One hand lever of a water-driven toy arm pushes a piston through this rod. Taken from the barrel's rear pivot, the 10 mm bore has its floor at 4.8 mm and its mouth at 37.5 mm, where a collar leaves a slot 7.0 × 7.1 mm; the lever's pin moves between 49 and 72.5 mm. That pin is two 3.6 mm pegs on a 3 mm thick crank, reaching 3.2 mm to each side of its middle; on the side away from the lever's axle their ends slope in to 2.0 mm, to spread the fork. A rubber seal 5.4 mm long stretches over a 5.4 mm head on a 3.7 mm neck, and meets the floor at the shortest length. The piston must stay in the barrel when the lever is drawn back. Expect 65 N of push at the end of the stroke, water and silicone oil. Children assemble it without tools; 100,000 a year.

The shortest length fixes the rod: 49 − 4.8 − 5.4 = 38.8 mm from the seal's seat to the eye.

Acetal suits it, because the fork has to spring over the pegs and the rod slides in its collar. Two cheeks 1.6 mm thick stand 3.4 mm apart, clear of the 3 mm crank, with ramps leading the pegs into 3.8 mm eyes. The pegs reach 1.5 mm into the cheeks, but only 0.3 mm where they slope in most. At the end of the stroke the push falls largely on the slope, so the mean of 0.9 mm counts: at 65 N each eye bears 33 / (0.9 × 3.6) = 10 MPa, which is little for acetal.

Behind the fork a 1.8 mm web joins the cheeks into an H, 6.6 × 6.8 mm outside. It passes the collar's slot, and its walls are too thin to sink much in moulding. The piston's neck and head are solid, 3.7 and 5.4 mm across, and will sink a little more, but under the rubber that does no harm.

Next to the piston a shoulder 9.4 mm wide ends 3.3 mm from the seat. It cannot pass the slot, and stops the rod about 0.5 mm beyond its longest working length. The piston disc is 9.8 mm, for the 10 mm bore.

The model, in build123d:

```python
"""Small master rod."""

from functools import cache
from math import asin, atan2, copysign, cos, degrees, dist, radians, sin, tan
from build123d import *

AXES = {"x": Axis.X, "y": Axis.Y, "z": Axis.Z}
DRAFT = 0.6
PLAY = 0.2
MODULE = 1.0
SMALL = 10
LARGE = 14
GAIN = (LARGE / SMALL) ** 2
CAP_LONG = 5.4
DISC_THICK = 1.5
BUTTON_D, BUTTON_END, BUTTON_BACK, STEM_D = 5.4, -4.4, -2.4, 3.7  # the piston head that the cap is stretched over
SPARE = 0.5  # of stroke: a lever meets its stop before any piston meets its collar
MASTER_FLOOR = 4.8
MASTER_MOUTH = 37.5
FORK_GAP = 3.4
FORK_WIDE = 6.6
FORK_EYE = 6.6
ROD_PIN = 3.6
BLADE = {SMALL: 6.8, LARGE: 11}  # height of a master's rod
MASTER_SHORTEST = {SMALL: 49, LARGE: 54.4}  # pin to pin, with the cap on the floor
BORES = [SMALL] + 4 * [LARGE]
ARM_X, SHOULDER, ELBOW = 7, (22, 68), (23, 119)  # the elbow is measured from the shoulder
EAR, SHOULDER_PIN = (-22, 65), (24, 45)  # from the shoulder: pivot of the elbow's cylinder (I4), rod end of the shoulder's (I5)
I5_PIVOT = (-22, 64.5)
FOREARM = 123
FORE_RISE = 6.5
ELBOW_PIN, POST_PIN = (-38, -3.3), (-83, 29)  # from the elbow: rod ends of the elbow's cylinder (I4) and the wrist's (I3)
WRIST_DROP = 13.5
HORN = (10, 30)
LINK_DROP = 3
ROLL = 18
ROLL_TEETH = 16
SECTOR_TEETH = 22
INNER_PIVOT = (24, -82)
FINGER_LINK = 26
JAW_PLAY = 0.9
JAW_SET, JAW_DRAWN, JAW_OPEN = 11.9, 33, 48  # pad face inside the inner pin; gaps between the pads
RANGES = {"base": (-135, 135), "shoulder": (-3, 42), "elbow": (-41, 3), "wrist pitch": (-33, 65), "wrist roll": (-90 - ROLL, 90 - ROLL)}


def disc(u, v, d):
    return [(u, v, d / 2)]


def rect(u0, u1, v0, v1, r=0):
    return [(u0, v0, r), (u1, v0, r), (u1, v1, r), (u0, v1, r)]


def polar(radius, angle):
    return radius * cos(radians(angle)), radius * sin(radians(angle))


def placed(shape, u=0, v=0, angle=0):
    c, s = polar(1, angle)
    return [(u + c * p[0] - s * p[1], v + s * p[0] + c * p[1], *p[2:]) for p in shape]


def flipped(shape):
    return [(-p[0], *p[1:]) for p in shape]


def symmetric(half):
    return half + flipped(half)[::-1]


def outline(shape, inset=0, least=0):
    """The face of a shape, set in by inset; outside corners of a radius under least are left sharp."""
    if len(shape) == 1:
        u, v, r = shape[0]
        return Face(Wire([Edge.make_circle(r - inset, Plane((u, v, 0)).rotated((0, 0, 37)))]))
    if sum(a[0] * b[1] - a[1] * b[0] for a, b in zip(shape, shape[1:] + shape[:1])) < 0:
        shape = shape[::-1]
    points, bends, edges = [Vector(*p[:2]) for p in shape], [], []
    for k, corner in enumerate(points):
        come, go = (corner - points[k - 1]).normalized(), (points[(k + 1) % len(points)] - corner).normalized()
        turn, inward = atan2(come.cross(go).Z, come.dot(go)), Vector(0, 0, 1).cross(come + go).normalized()
        r = shape[k][2] if len(shape[k]) > 2 else 0
        r = (r - inset if r - inset > least + 0.1 else 0) if turn > 0 else r and r + inset
        corner, run = corner + inward * (inset / cos(turn / 2)), r * tan(abs(turn) / 2)
        bends.append((corner - come * run, corner + inward * copysign(r / cos(turn / 2) - r, turn), corner + go * run))
    for k, (start, middle, end) in enumerate(bends):
        if (start - bends[k - 1][2]).length > 1e-5:
            edges.append(Edge.make_line(bends[k - 1][2], start))
        if (end - start).length > 1e-5:
            edges.append(Edge.make_three_point_arc(start, middle, end))
    return Face(Wire(edges))


def sketch(face, axis, at, way=1):
    """The face laid square to an axis at that level, looking along it (way 1) or against it."""
    face = {"x": Plane.YZ.offset(at), "y": Plane.XZ.offset(-at), "z": Plane.XY.offset(at)}[axis] * face
    return face if face.normal_at().dot(AXES[axis].direction) * way > 0 else -face


def drafted(shape, axis, a, b, angle, inset):
    """The shape extruded from level a to level b, its sides leaning in by the angle."""
    face = sketch(outline(shape, inset, abs(b - a) * tan(radians(angle))), axis, a, copysign(1, b - a))
    solid = Solid.extrude(face, AXES[axis].direction * (b - a))
    sides = [f for f in solid.faces() if abs(f.normal_at().dot(AXES[axis].direction)) < 0.5]
    return solid.draft(sides, Plane(face), angle) if angle else solid


def prism(shape, axis, a, b, draft=DRAFT, inset=0, bevel=0):
    """The shape from level a to level b, narrowing by the draft, its far edge bevelled."""
    neck = b - copysign(bevel, b - a)
    solid = drafted(shape, axis, a, neck, draft, inset)
    return solid.fuse(drafted(shape, axis, neck, b, 45, inset + abs(neck - a) * tan(radians(draft)))) if bevel else solid


def pad(shapes, axis, a, b, within=None, mode=Mode.ADD, **how):
    """Extrudes a shape, or a list of shapes; within trims them to another solid."""
    solids = [prism(shape, axis, a, b, **how) for shape in (shapes if isinstance(shapes[0], list) else [shapes])]
    add([s for solid in solids for s in (solid & within if within else solid).solids()], mode=mode)


def pocket(shapes, axis, a, b, **how):
    pad(shapes, axis, a, b, mode=Mode.SUBTRACT, **how)


def slab(shapes, axis, low, high, parting=None, **how):
    """A pad that is drafted both ways from the parting."""
    for end in (low, high):
        pad(shapes, axis, (low + high) / 2 if parting is None else parting, end, **how)


def peg(places, d, axis, a, b, mode=Mode.ADD, **how):
    """Plain round seats, without draft."""
    pad([disc(u, v, d) for u, v in places], axis, a, b, draft=0, mode=mode, **how)


def hole(places, d, axis, a, b):
    peg(places, d, axis, a, b, Mode.SUBTRACT)


def side_view(shape, axis, reach=300):
    """All that lies behind a shape, seen along the axis."""
    return prism(shape, axis, -reach, reach, draft=0)


def turned(profile, axis="z", at=(0, 0), mode=Mode.ADD):
    """Revolves corners (radius, level) about the axis through at."""
    centre = {"x": (0, *at), "y": (at[0], 0, at[1]), "z": (*at, 0)}[axis]
    along, out = AXES[axis].direction, {"x": Vector(0, 0.8, 0.6), "y": Vector(0.8, 0, 0.6), "z": Vector(0.8, 0.6, 0)}[axis]
    return revolve(Plane(centre, x_dir=out, z_dir=out.cross(along)) * outline(profile), Axis(centre, along), mode=mode)


def swung(point, pivot, angle):
    """A place (y, z) turned about a pivot by an angle about x."""
    return placed([(point[0] - pivot[0], point[1] - pivot[1])], *pivot, angle)[0]


def side_of(frame, place=(0, 0)):
    """Where a place (y, z) of a frame lies, seen from the side."""
    return tuple((frame * Pos(0, *place)).position)[1:]


UPPER = Pos(ARM_X, *SHOULDER)
FORE = UPPER * Location((0, *ELBOW), (-FORE_RISE, 0, 0))
WRIST = FORE * Location((0, -FOREARM, 0), (WRIST_DROP, 0, 0))
I5_PIN, I4_PIVOT, I4_PIN = side_of(UPPER, SHOULDER_PIN), side_of(UPPER, EAR), side_of(FORE, ELBOW_PIN)
I3_PIN, HORN_PIN = side_of(FORE, POST_PIN), side_of(WRIST, HORN)
i5_length = lambda angle: dist(I5_PIVOT, swung(I5_PIN, SHOULDER, angle))
i4_length = lambda angle: dist(I4_PIVOT, swung(I4_PIN, side_of(FORE), angle))
i3_length = lambda angle: (dist(I3_PIN, swung(HORN_PIN, side_of(WRIST), angle)) ** 2 - LINK_DROP ** 2) ** 0.5


def rod_for(shortest, longest, floor, mouth):
    """Length of a rod whose cap bottoms at the shortest length, and of the shoulder that meets the collar just past the longest."""
    return round(shortest - floor - CAP_LONG, 1), round(mouth - floor - CAP_LONG - (longest - shortest) - SPARE, 1)


ROLL_MM = radians(1) * ROLL_TEETH * MODULE / 2  # of the rack, for each degree of roll
link_angle = lambda gap: degrees(asin((gap / 2 + JAW_SET - INNER_PIVOT[0]) / FINGER_LINK))
JAW_MM = radians(1) * SECTOR_TEETH * MODULE / 2  # of the gripper's rod, for each degree of the links
SPREAD = link_angle(JAW_DRAWN)
I1_TRAVEL = ((SPREAD - link_angle(JAW_OPEN)) * JAW_MM, (SPREAD - link_angle(0)) * JAW_MM)
H0_LIFT = 2
H0_SURPLUS = 1
STROKES = {  # how far each master's rod goes in, for a value of its joint
    "grip": lambda mm: mm * GAIN,
    "wrist roll": lambda angle: angle * ROLL_MM,
    "wrist pitch": lambda angle: (i3_length(0) - i3_length(angle)) / GAIN,
    "elbow": lambda angle: (i4_length(angle) - i4_length(0)) / GAIN,
    "shoulder": lambda angle: (i5_length(angle) - i5_length(0)) / GAIN,
}
SWEEPS = [(I1_TRAVEL[0] * GAIN - H0_LIFT, (I1_TRAVEL[1] + JAW_PLAY) * GAIN - H0_LIFT + H0_SURPLUS)] + [sorted(map(STROKES[joint], RANGES[joint])) for joint in list(STROKES)[1:]]
MASTER_LENGTHS = [MASTER_SHORTEST[bore] + push for bore, (pull, push) in zip(BORES, SWEEPS)]  # as drawn
MASTER_SPANS = [(length - push, length - pull) for length, (pull, push) in zip(MASTER_LENGTHS, SWEEPS)]
MASTER_ROD, MASTER_STOP = ({bore: rod_for(*MASTER_SPANS[BORES.index(bore)], MASTER_FLOOR, MASTER_MOUTH)[k] for bore in BORES} for k in (0, 1))


def piston(bore):
    """The head that carries the rubber cap; the cap seats on z = 0."""
    button, r = BUTTON_D / 2, (bore - PLAY) / 2
    turned([(0, BUTTON_END), (button - 0.6, BUTTON_END), (button, BUTTON_END + 0.6), (button, BUTTON_BACK - 0.05), (STEM_D / 2, BUTTON_BACK), (STEM_D / 2, -0.05), (r, 0.05), (r, DISC_THICK - 0.1), (0, DISC_THICK + 0.1)])


@cache
def make_master_rod(bore, stop):
    """An H-section whose fork springs over the lever's two pegs; the shoulder keeps the piston in its barrel."""
    long, high, eye = MASTER_ROD[bore], BLADE[bore] / 2, FORK_EYE / 2
    with BuildPart() as part:
        piston(bore)
        blade = side_view([(-high, 0.5), (high, 0.5), (high, long - 24, 20), (eye, long + eye, 3), (-eye, long + eye, 3), (-high, long - 24, 20)], "x")
        cheek = rect(FORK_GAP / 2, FORK_WIDE / 2, 1, long + 4)
        slab([cheek, flipped(cheek)], "y", -high - 1, high + 1, within=blade)
        pad(rect(-2, 2, 1, long - 12), "y", -0.9, 0.9, draft=0)
        hole([(0, long)], ROD_PIN + PLAY, "x", -FORK_WIDE, FORK_WIDE)
        for side in (-1, 1):  # ramps that lead the pegs to the eyes
            pocket(symmetric([(FORK_GAP / 2 - 0.1, side * 1.7), (FORK_GAP / 2 + 0.95, side * (eye + 0.7))]), "z", long - 1.4, long + 1.4, draft=0)
        pad(rect(-bore / 2 + 0.3, bore / 2 - 0.3, 1, stop), "y", -0.7, 0.7, draft=0)
    return part.part


result = make_master_rod(SMALL, MASTER_STOP[SMALL])
```
